A seeder's seed trough is shaken up and down on a small linear guide. This part carries the guide on a slotted beam and ends its travel.

- Datum: the beam's front face, at its mid-height and the trough's middle.
- Beam: 40 mm high, with slots for M5 nuts at heights +10 and -10.
- Guide rail: 15 mm wide and 60 mm long, centred at height -3, tapped M4 from behind at 20 mm above and below its centre.
- Carriage: 42 mm long, 32 mm wide; its underside runs 4 mm off the rail's mounting face, and its top, which carries the trough's back, 16 mm off it. It may travel 3 mm each way, then meet a firm stop.
- Room: 110 mm to each side, heights -45 to +60. The moving trough's back is 24 mm in front of the beam.
- Load: 25 N at 50 Hz, vertical, 18 mm in front of the beam.
- 20 a year.

The rail is longer than the beam is high, so it needs a backing that bridges the beam and stays flat. I take an 8 mm plate of 6061 aluminium, 184 x 69 mm, laser cut, then drilled, reamed and anodised. It reaches past the rail at both ends.

The rail's screws come from behind. Their heads are countersunk, so the plate still lies flat on the beam. With 8 mm of thickness, 5.75 mm of full section remains beyond the cone.

Four M5 screws hold the plate, at 80 mm either side in the upper slot and 48 mm in the lower. There they are well clear of the carriage, which reaches 16 mm to each side.

The travel ends on two pressed 4 mm pins, 12 mm to one side of the rail's centre, where they clear the rail by 2.5 mm and meet the carriage's ends. They stand 26 mm above and below the guide's centre: 21 for half the carriage, 3 of travel and 2 for the pin's radius.

The model, in CadQuery:

```python
"""Slide plate. x = 0 is the beam's front face and y = 0 the trough's middle; the beam's mid-height is at z = 180."""

import cadquery as cq

CLEAR = {3: 3.4, 4: 4.5, 5: 5.5, 6: 6.6}
SINK = {3: 6.8, 4: 9.0, 5: 11.3}  # countersinks for ISO 10642
BEAM = 20
LEFT_Z = 180
SLIDE_T = 8
SLIDE_L = 184
SLIDE_LOW = 145
SLIDE_TOP = 214
SLIDE_SCREWS = [(s * y, LEFT_Z + k * BEAM / 2) for y, k in ((80, 1), (48, -1)) for s in (-1, 1)]
GUIDE_Z = 177
GUIDE_RAIL_SCREWS = 20
CARRIAGE_L = 42
TROUGH_TRAVEL, STOP_PIN_D, STOP_PIN_Y = 3, 4, 12
STOP_PIN_ZS = [GUIDE_Z + s * (CARRIAGE_L / 2 + TROUGH_TRAVEL + STOP_PIN_D / 2) for s in (-1, 1)]

result = (
    cq.Workplane("YZ")
    .moveTo(0, (SLIDE_LOW + SLIDE_TOP) / 2)
    .rect(SLIDE_L, SLIDE_TOP - SLIDE_LOW)
    .extrude(SLIDE_T)
    .edges("|X")
    .fillet(1)
    .copyWorkplane(cq.Workplane("YZ"))
    .pushPoints(SLIDE_SCREWS)
    .circle(CLEAR[5] / 2)
    .cutBlind(SLIDE_T)
    .copyWorkplane(cq.Workplane("ZY"))
    .pushPoints([(GUIDE_Z + s * GUIDE_RAIL_SCREWS, 0) for s in (-1, 1)])
    .cskHole(CLEAR[4], SINK[4], 90)
    .copyWorkplane(cq.Workplane("YZ"))
    .pushPoints([(STOP_PIN_Y, z) for z in STOP_PIN_ZS])
    .circle((STOP_PIN_D - 0.03) / 2)
    .cutBlind(SLIDE_T)
)
```
